Thin plastic tubes guide a drone's receiver aerials, and their open ends need a soft cover.

- Tube: 3 mm outside, 2 mm bore, cut square. At least 30 mm of it is free.
- The aerial ends 1 mm inside the tube, but may be cut a little long.
- The cover must stay on in the rotors' draught and in knocks, with no glue, and come off by hand.
- It may add up to 5 mm to the tube's length.
- Tips may touch people, so nothing sharp.
- It must let radio waves through.
- 10,000 a year, at a few cents.

A stretchy sleeve with a closed, round end meets all of this. TPE is soft, holds by its own tension and does not screen the aerial. It is injection moulded on a core pin.

The bore is 2.7 mm, 0.3 mm tight on the tube, and grips it for 13.5 mm. That long grip is what keeps the cap on without glue. The outside is 4.4 mm, which leaves a 0.85 mm wall that stretches easily over the tube.

At 13.5 mm the bore steps down to 2 mm, and the tube stops on this shoulder. The smaller pocket goes on for 1.5 mm, so an aerial cut slightly long is not crushed. A 1 mm roof closes the end. The cap is 16 mm long and adds 2.5 mm to the tube. Its tip has a 2 mm radius, almost a half ball.

CAD program (build123d, mm):

```python
"""Tube cap. Its mouth lies on z = 0."""

from build123d import *

GRIP = 0.3  # rubber and soft plastic are this much tight on what they hold
TUBE_D = 3
TUBE_BORE = 2
CAP_D, CAP_L, CAP_DEPTH, CAP_LIP_R = 4.4, 16, 13.5, 0.3


def outline(corners):
    """A face in the XY plane from its corners (x, y, radius)."""
    with BuildSketch() as sketch:
        with BuildLine():
            FilletPolyline([c[:2] for c in corners], radius=[c[2] for c in corners], close=True)
        make_face()
    return sketch.sketch


with BuildPart() as cap:
    with BuildSketch(Plane.XZ):
        bore, roof = (TUBE_D - GRIP) / 2, CAP_L - 1
        add(outline([(bore, 0, 0.2), (CAP_D / 2, 0, CAP_LIP_R), (CAP_D / 2, CAP_L, 2), (0, CAP_L, 0), (0, roof, 0), (TUBE_BORE / 2, roof, 0.8), (TUBE_BORE / 2, CAP_DEPTH, 0), (bore, CAP_DEPTH, 0)]))
    revolve(axis=Axis.Z)

result = cap.part
```
